Two of these carry a roller deck inside a spill sump, one against each side wall. y runs from the cabinet's front, z from the site floor.

The rail stands on a polypropylene floor at z 150 and is joined to it and to the polypropylene wall behind. It may not rise above z 482. The front wall's inner face is at y 12, and a welder must reach the corner behind it. On top lies a loose bearing strip: y 74 to 713, z 447 to 482, 25 thick, lower corners rounded 8. It holds eight rollers at 85 pitch, the first at y 96. A stop plate is joined to the inner face at y 762 to 790, z 400 to 482.

A 400 kg vessel puts up to 2,100 N on one rail, at worst shared by two rollers. The sump is tight: the rail may displace 4 L at most. It can stand in acid, at 15 to 35 °C. 160 a year.

Joining to the floor and wall asks for polypropylene. The bearing strip is 25 mm thick, so the rail is routed from 25 mm sheet, y 50 to 836. Its front end stays 38 mm clear of the front wall for the welder.

A solid rail would displace about 6 L. Three windows, each 185 x 205 mm, bring that down to 3.2 L. A 62 mm deep beam remains between them and the strip's seat. With 1,050 N from one roller in the middle of a window and 1,050 N from the next, 10 mm from the window's end, simply supported, it sees (1,050 x 185/4 + 1,050 x 10/2) over 16,000 mm³ = 3.4 MPa, low enough for a lasting load on polypropylene. The window corners have 30 mm radii.

The seat is open at the top, so that the strip drops in and lifts out. PTFE grows by about 0.3% in length as it warms through 19 °C, 2 mm on this strip, and polypropylene has no such step. With only 0.4 mm of play, a strip that drops in cold would be more than 1 mm too long when warm, and jam. The seat is therefore 3 mm longer than the strip, y 72.5 to 714.5. Its 7.5 mm corners clear the strip's 8 mm ones. Behind the seat the upper edge is solid, where the stop plate is joined.

CAD program (OpenSCAD, mm):

```openscad
// Roller rail, drawn lying flat: x here is the brief's y, and y here is the brief's z.

$fn = 96;

SKIRT_Z = 100;
SILL_Z = 482;
FRAME_H = 25;
FLOOR_Z = SKIRT_Z + FRAME_H;
FLOOR_T = 25;
DECK_Z = 495;
ROLLER_D = 60;
ROLLER_Y = [for (i = [0:7]) 96 + 85 * i];
ROLLER_Z = DECK_Z - ROLLER_D / 2;
RAIL_T = 25;
RAIL_START = 50;
RAIL_END = 836;
BEARING_Y = [ROLLER_Y[0] - 22, ROLLER_Y[7] + 22];
BEARING_Z = ROLLER_Z - 18;  // the journals run in a strip of PTFE
BEARING_PLAY = 3;  // in length: the strip grows 2 as it warms through 19 degrees

foot = FLOOR_Z + FLOOR_T;

module plate(u0, u1, v0, v1) {
    translate([u0, v0])
        square([u1 - u0, v1 - v0]);
}

module window(u0, u1, v0, v1, radius) {
    offset(r = radius)
        plate(u0 + radius, u1 - radius, v0 + radius, v1 - radius);
}

linear_extrude(RAIL_T)
    difference() {
        plate(RAIL_START, RAIL_END, foot, SILL_Z);
        window(BEARING_Y[0] - BEARING_PLAY / 2, BEARING_Y[1] + BEARING_PLAY / 2, BEARING_Z, DECK_Z, 7.5);  // seat of the bearing strip
        for (i = [1:3:7])
            window(ROLLER_Y[i] - 90, ROLLER_Y[i] + 95, foot + 30, ROLLER_Z - 80, 30);
    }
```
